This cushion ends the inner member's travel in a server slide softly at both ends, and passes a hard pull on to steel. It sits on a tab of that member, 16.5 mm long, 1.2 thick and 8.5 high, whose upper face is 5.3 mm below the slide's centreline, and whose bend has an inside radius of 0.6 mm on the lower side; from the upper face a window 18.9 long and 9.2 wide in the 1.2 mm web runs up past the centreline; the two stops on the other member face each other 351.5 mm apart, reach to 5.1 mm from the web, and must allow 325 mm of travel. A ball retainer passes 8.8 mm above the web, the front stop is 17 mm wide but reaches so far only in a 3.6 mm horn at each side, and to 7.6 mm from the web between them, the pull is 125 N, and the yearly need is 200,000.

Travel fixes the length: 351.5 − 325 = 26.5 mm. Centred on the 16.5 mm tab, that leaves 5 mm of soft material before each end of the steel. The pull squeezes this but can't press it away, so it reaches the tab through the soft material; should that tear off, the steel meets the stop by itself.

TPU takes repeated squeezing and moulds in one pull. The block is 16.8 mm wide, to meet the whole front stop, and 8.5 high, 0.3 below the retainer. A deep pocket from the top, 15.5 by 7.6 mm, keeps the walls from being too thick to mould well.

A slot 0.05 mm smaller than the tab each way grips it. Left sharp, its lower edge at the web would run 0.25 mm into the inside of the tab's bend, and the block might ride up toward the retainer, only 0.3 mm away. A 0.7 mm chamfer on that edge clears the whole of the bend's 0.6 mm radius. The block also has a foot 1 mm deep that drops into the window and bears on its ends, so the push goes into the web as well as into the tab.

The model, in OpenSCAD:

```openscad
// Stop buffer. z rises from the web's face; y points up the slide from its centreline, and x = 0 is the block's middle.

$fn = 96;

OPENING = 450.85;
CHASSIS = 424;
CHASSIS_GAP = 0.5;
T = 1.5;
INNER_T = 1.2;
CAGE_T = 0.5;
SLIDE_END = 526;
INNER_TRAVEL = 325;
MIDDLE_BACK = -0.6;
INNER_BACK = (CHASSIS - OPENING) / 2 + CHASSIS_GAP;
INNER_FACE = INNER_BACK + INNER_T;
// the ball retainer's clearance above and below, and at each end of its run
CAGE_GAP = 0.3;
CAGE_SLACK = 1;
FRONT_STOP = 12;
STOP_WIDTH = 17;
INNER_CAGE = SLIDE_END - INNER_TRAVEL - FRONT_STOP - 2 * CAGE_SLACK;
INNER_CAGE_AT = [FRONT_STOP + CAGE_SLACK + INNER_TRAVEL / 2, 0, MIDDLE_BACK - T - CAGE_GAP];
HOME_STOP = INNER_CAGE_AT[0] + INNER_CAGE + CAGE_SLACK;
BUFFER_LENGTH = HOME_STOP - FRONT_STOP - INNER_TRAVEL;  // it meets the front stop right out, and the home stop closed
BUFFER_HEIGHT = INNER_CAGE_AT[2] - CAGE_T - CAGE_GAP - INNER_FACE;
BUFFER_GIVE = 5;
BUFFER_TAB_Y = -5.3;
BUFFER_TAB = BUFFER_LENGTH - 2 * BUFFER_GIVE;  // the steel inside it would meet the front stop by itself
GRIP = 0.05;
BEND_CHAMFER = 0.7;  // clears the 0.6 inside radius of the tab's bend

eps = 0.01;

module rounded_rect(size, r) {
    offset(r = r) offset(delta = -r) square(size, center = true);
}

module block() {
    linear_extrude(BUFFER_HEIGHT)
        rounded_rect([BUFFER_LENGTH, STOP_WIDTH - 0.2], 1);
}

// its foot bears on the ends of the tab's window
module foot() {
    translate([0, BUFFER_TAB_Y + 4.5, -1])
        linear_extrude(1 + eps)
            rounded_rect([BUFFER_TAB + 2 * INNER_T - 0.1, 8], 0.4);
}

module pocket() {
    r = 1.5;
    depth = BUFFER_HEIGHT - 2;
    draft = tan(1);
    translate([0, 1.3, 2])
        hull()
            for (x = [-1, 1], y = [-1, 1])
                translate([x * ((BUFFER_TAB - 1) / 2 - r), y * (7.6 / 2 - r), 0])
                    cylinder(h = depth + eps, r1 = r - depth * draft, r2 = r + eps * draft);
}

module tab() {
    translate([0, BUFFER_TAB_Y - INNER_T / 2, -eps])
        linear_extrude(BUFFER_HEIGHT + 2 * eps)
            square([BUFFER_TAB - GRIP, INNER_T - GRIP], center = true);
}

// chamfers the slot's lower edge at the web
module bend() {
    bend_leg = (INNER_T - GRIP) / 2 + BEND_CHAMFER;  // from the slot's middle
    translate([0, BUFFER_TAB_Y - INNER_T / 2, 0])
        rotate([90, 0, 90])
            linear_extrude(BUFFER_TAB - GRIP, center = true)
                polygon([[0, -eps], [0, bend_leg], [-bend_leg - eps, -eps]]);
}

difference() {
    union() {
        block();
        foot();
    }
    pocket();
    tab();
    bend();
}
```
